- One sits at each end of a motor's rotor core. It passes on the clamping force and gives up metal when the rotor is balanced.
- Datum: the shaft's axis.
- Shaft seat 46.04 across, with a 0.8 fillet at the collar.
- Core: 98 across, made of thin sheets. Between core and collar there is 8 along the axis.
- On the outer side: either the collar, whose face is flat out to 50 across, or a nut face 56 across. Clamping force 10 kN.
- Magnet ends lie close by, between radii 45 and 50.
- Must pass through a 102 bore with room to spare. 1,500 rpm.
- 6,000 a year.

A steel ring beside the magnets' ends would draw flux away from the gap, so this one is aluminium, 6061-T6. It is a plain round part, turned and bored from thick-walled tube, which saves drilling out the middle.

The thickness is the 8 mm available. That spreads the force from a narrow collar over the thin sheets and leaves depth for balancing holes drilled in the face. The outside is 98, level with the core. That leaves 2 all round in the bore and lets the holes lie far out, where each gram removed counts most.

The bore is 46 H7, a light press that centres the ring. Aluminium outgrows the steel shaft by about 0.0005 per kelvin here, so when hot the clamping force has to hold the ring in place. The bore's edges are chamfered 1, so the ring clears the collar's fillet and seats on its face. There 10 kN on the 48 to 50 annulus, 154 mm², gives 65 MPa, well inside what 6061-T6 takes. The nut's side sees far less.

The model, in build123d:

```python
"""Balance ring. Spreads the nut's force over the core's sheets; the rotor is balanced by drilling into its face."""

from build123d import *

LEAD_IN = 0.5
SEAT_D = 46
BALANCE_D, BALANCE_T = 98, 8
BASE = (Align.CENTER, Align.CENTER, Align.MIN)

with BuildPart() as ring:
    Cylinder(BALANCE_D / 2, BALANCE_T, align=BASE)
    Cylinder(SEAT_D / 2, BALANCE_T, align=BASE, mode=Mode.SUBTRACT)
    chamfer(ring.edges().filter_by(GeomType.CIRCLE).group_by(SortBy.RADIUS)[0], 1)
    chamfer(ring.edges().filter_by(GeomType.CIRCLE).group_by(SortBy.RADIUS)[-1], LEAD_IN)

result = ring.part
```
